A floating ball valve for compressed air needs a sealing ring on each side of its ball: two per valve, 8,000 a year.

Measure from the ball's centre along the flow. The ball is 50 mm, chromed and smooth, and turns 90 degrees under load. Each ring sits in a brass pocket 41 mm across, which runs from 17.5 to 20.5 mm. The duct behind is 32 mm.

A rubber O-ring, 38 mm inside with a 1.5 mm cord, shares the pocket. Squeezed by 20 % against the pocket's floor, it should press the ring on the ball with about 200 N. Air at up to 1.0 MPa adds about 1 kN on one side. The valve must turn easily by hand without grease.

Easy turning without grease points to PTFE. The ring touches the ball on a spherical band between its 33 mm bore and its front face, 16 mm from the centre. That is about 300 mm² seen along the flow, so 1.2 kN presses it with 4 MPa, which PTFE bears.

A rebate behind the ring, 37 mm across and starting at 19.3 mm, leaves 1.2 mm for the 1.5 mm cord: the 20 % squeeze. The ring's back ends 0.15 mm short of the pocket's floor. The O-ring can therefore take up tolerances, and under full air load the ring comes to rest on solid brass.

The outside is 40.9 mm, so it slides in its pocket. The bore is 1 mm wider than the duct, which keeps its edge out of the blast. The ring is turned from tube, with spherical face and outside cut in one chucking so that they run true to each other.

The model, in FreeCAD:

```python
"""Seat."""

import FreeCAD as App
import Part
from FreeCAD import Vector

BALL_D = 50
SEAT_D = 40.9
SEAT_BORE = 33
SEAT_FACE = 16
POCKET_FLOOR = 20.5
SEAT_BACK, SEAT_BEDDED = POCKET_FLOOR - 0.15, 0.03  # the play behind each seat takes up the tolerances
REBATE_D = 37
REBATE_Z = 19.3

profile = Part.makePolygon([
    Vector(SEAT_BORE / 2, 0, SEAT_FACE),
    Vector(SEAT_D / 2, 0, SEAT_FACE),
    Vector(SEAT_D / 2, 0, REBATE_Z),
    Vector(REBATE_D / 2, 0, REBATE_Z),
    Vector(REBATE_D / 2, 0, SEAT_BACK),
    Vector(SEAT_BORE / 2, 0, SEAT_BACK),
    Vector(SEAT_BORE / 2, 0, SEAT_FACE),
])
ring = Part.Face(profile).revolve(Vector(0, 0, 0), Vector(0, 0, 1), 360)
result = ring.cut(Part.makeSphere(BALL_D / 2 - SEAT_BEDDED))

Part.show(result)
```
